Ten of these in every bar turn 7 kV into ions, so we need 30,000 a year. The point works in corona and ozone with air blowing past it, and is wiped with alcohol every month.

It is moulded into a plastic nozzle. Count from the nozzle's shoulder, forward positive. The plastic grips it from -3.5 to +2.5 mm, and both mould halves must shut tightly round it at those two places. The nozzle's rim is at +9 mm; the tip should lie 2 to 4 mm behind it.

Behind the plastic, a coil spring with a 1.4 mm bore is wound on to the tail and brings the current. The contact that the spring presses on is at -10.75 mm, and the tail must stay clear of it.

Wiping must never shift the point in the plastic.

Corona wears a sharp point away, and tungsten resists that better than steel. The needle is cut from 1.5 mm wire and ground.

It runs from -6 to +6 mm, 12 mm in all, which puts the tip 3 mm behind the rim. The last 3 mm is a cone down to a 0.1 mm flat, sharp enough to concentrate the field. The cone starts at +3 mm, so the mould shuts on plain round wire at +2.5 mm, as it does at -3.5 mm.

Between -1.5 and 0 mm the wire is ground to a 1.2 mm neck. Plastic fills it, and its two 0.15 mm steps lock the needle against push and pull.

The tail sticks out 2.5 mm behind the plastic. At 1.5 mm it is 0.1 mm larger than the spring's bore, so the first coils grip it. It ends 4.75 mm short of the contact, which leaves the spring room to work.

CAD program (build123d, mm):

```python
"""Needle. Its neck keys it in the nozzle."""

from build123d import *

NEEDLE_D, NEEDLE_TAIL, NEEDLE_TIP, NEEDLE_POINT, NEEDLE_FLAT, NECK_D, NECK_L = 1.5, -6, 6, 3, 0.1, 1.2, 1.5


def turned(*profile):
    """A solid of revolution about z from (radius, z) corners."""
    with BuildPart(mode=Mode.PRIVATE) as solid:
        with BuildSketch(Plane.XZ):
            Polygon(*profile, align=None)
        revolve(axis=Axis.Z)
    return solid.part


r, neck = NEEDLE_D / 2, NECK_D / 2

result = turned((0, NEEDLE_TAIL), (r, NEEDLE_TAIL), (r, -NECK_L), (neck, -NECK_L), (neck, 0), (r, 0), (r, NEEDLE_TIP - NEEDLE_POINT),
              (NEEDLE_FLAT / 2, NEEDLE_TIP), (0, NEEDLE_TIP))
```
